An adjusting screw tensions each track of our carrier by pushing on a stack of disc springs. Design the piece between screw and stack.

Put the datum on the face that the first disc touches. The stack runs from 0 to +359; its discs are 60 outside with a 30.5 bore, and the end disc bears on its outer rim. A rod runs back through the stack to hold it together. The rod's shoulder, 30 across, must come to rest at +46. From there its M20 × 2.5 stud reaches 28 toward the datum, the first 5 without thread, and pulls with 24.7 kN. The M20 screw arrives on the axis from the minus side with a plain end.

The springs push with up to 40 kN. With a jammed track the screw sees 51 kN. The piece must pass through a square tube 72 wide inside. It works in grease and salt water. Build quantity is 120 a year.

Everything lies on one axis, so this is a turned piece: a flange for the spring and a spigot for the rod.

The flange is 61 mm across, just past the disc's rim, and passes the 72 mm tube. At 12 mm thick, and ignoring the help of its hoop stiffness, it bends beside the spigot with 40 kN × 15 mm / (2π × 15 mm) / (12² / 6 mm²) = 265 MPa. C45 carries that, but the square corner there is the point to watch.

The spigot is 30 mm across, centres the discs, and ends at +46 to meet the rod's shoulder. Its hole is 40 mm deep with 33 mm of M20 thread, so the stud never touches bottom.

On the other side a flat-bottomed pocket, 21 mm wide and 6 mm deep, keeps the screw's tip central. 12 mm of solid steel remains between pocket and hole. Zinc plating backs up the grease.

The model, in build123d:

```python
"""Spring seat. A spigot centres the spring and is tapped for the rod; a pocket takes the tip of the adjusting screw.

z = 0 is the flange's face toward the screw; the brief's datum, where the first disc touches, lies at z = 12."""

from build123d import *

SPRING_D = 60
ROD_D = 30
ROD_THREAD = 20
PACK_D = SPRING_D + 1
SEAT_T = 12
SEAT_SPIGOT = 46
SEAT_POCKET = 6
SEAT_HOLE = 40
BOTTOM = (Align.CENTER, Align.CENTER, Align.MIN)


def drum(d, start, end, mode=Mode.ADD):
    """Adds a cylinder between two points to the piece being built."""
    way = Vector(end) - Vector(start)
    add(Solid.make_cylinder(d / 2, way.length, Plane(start, z_dir=way)), mode=mode)


with BuildPart() as seat:
    Cylinder(PACK_D / 2, SEAT_T, align=BOTTOM)
    Cylinder(ROD_D / 2, SEAT_T + SEAT_SPIGOT, align=BOTTOM)
    chamfer(seat.edges().sort_by(Axis.Z)[-1], 0.5)
    Cylinder(10.5, SEAT_POCKET, align=BOTTOM, mode=Mode.SUBTRACT)
    drum(ROD_THREAD, (0, 0, SEAT_T + SEAT_SPIGOT - SEAT_HOLE), (0, 0, SEAT_T + SEAT_SPIGOT), Mode.SUBTRACT)

result = seat.part
```
